A 2.3 kg diffusion pump hangs from this part, which joins its body tube to a mass spectrometer's KF50 port. All heights are below the inlet face.

- Port: KF50 rim, 75 x 3 mm with a 15° back, and 52.2 mm bore. A 55 x 5 mm O-ring seals on the face. The clamp has a 60 mm bore and reaches down to 8 mm.
- Body tube: stainless, 52.93 mm bore. Its end stands at 9 mm and is 54.9 mm outside down to 13 mm, then widens to 56.6 mm.
- Cooling fin: upper face at 15 mm.
- Cold cap: 52 mm rim, from 4 to 8 mm, pushed up with 12.5 N. A 1 mm retaining ring that springs out to 53.8 mm holds it, with its top at 3 mm.
- Jet stack: 51.8 mm across, drawn out upwards for washing.

The backing hose can pull sideways with 50 N, 52 mm above the inlet face. Helium leakage must stay below 10⁻⁸ mbar l/s. Yearly need: 1,500.

The clamp covers the first 8 mm below the face, so the joint to the tube has to lie under it. I carry the flange down as a 57 mm hub, 13 mm long. It passes the clamp's bore with 1.5 mm a side and stops 2 mm above the fin.

A 55 mm socket in its last 4 mm takes the tube's end, with 0.05 mm a side for brazing filler. The socket's wall is 1 mm. The hose pull gives 50 N × 65 mm = 3.3 N·m at its foot, and over 2,420 mm³ that is only 1.3 MPa in bending.

The bore steps from 52.93 to 52.2 mm through a 20° cone. It leads the jet stack into the narrower bore on its way out. The 52.2 mm bore then guides the cold cap's rim over nearly its full height.

A groove of 53.8 x 1.1 mm takes the retaining ring. The part is turned from 304L, like the tube, so both expand alike when brazed.

CAD program (CadQuery, mm):

```python
"""Inlet flange."""

from math import radians, tan
import cadquery as cq

KF_RIM = 3
KF_SLOPE = tan(radians(15))
KF50_D = 75
KF50_BORE = 52.2
BODY_BORE = 52.93
END_SEAT = 55
FLANGE_H, FLANGE_SOCKET, HUB_D = 13, 4, 57
CLIP_D = 53.8
CLIP_GROOVE = 1.1
CLIP_DOWN = 3
LEAD_IN = tan(radians(20))  # where the jet stack passes the flange


def kf_back(rim_d, d):
    """Thickness of a clamp flange at the diameter d."""
    return KF_RIM + (rim_d - d) / 2 * KF_SLOPE


def section(outside, inside=()):
    """Half section from two (radius, height) contours that both run upward."""
    return cq.Workplane("XZ").polyline([*outside, *reversed(inside)]).close()


FLANGE_OUT = [(HUB_D / 2, -FLANGE_H), (HUB_D / 2, -kf_back(KF50_D, HUB_D)), (KF50_D / 2, -KF_RIM), (KF50_D / 2, 0)]
FLANGE_IN = [(END_SEAT / 2, -FLANGE_H), (END_SEAT / 2, FLANGE_SOCKET - FLANGE_H), (BODY_BORE / 2, FLANGE_SOCKET - FLANGE_H),
             (KF50_BORE / 2, FLANGE_SOCKET - FLANGE_H + (BODY_BORE - KF50_BORE) / 2 / LEAD_IN), (KF50_BORE / 2, 0)]

# KF50 flange; its hub carries the brazed lap below the clamp
flange = section(FLANGE_OUT, FLANGE_IN).revolve(360, (0, 0, 0), (0, 1, 0))
clip_groove = cq.Workplane("XY", origin=(0, 0, -CLIP_DOWN)).circle(CLIP_D / 2).extrude(-CLIP_GROOVE)

result = flange.cut(clip_groove)
```
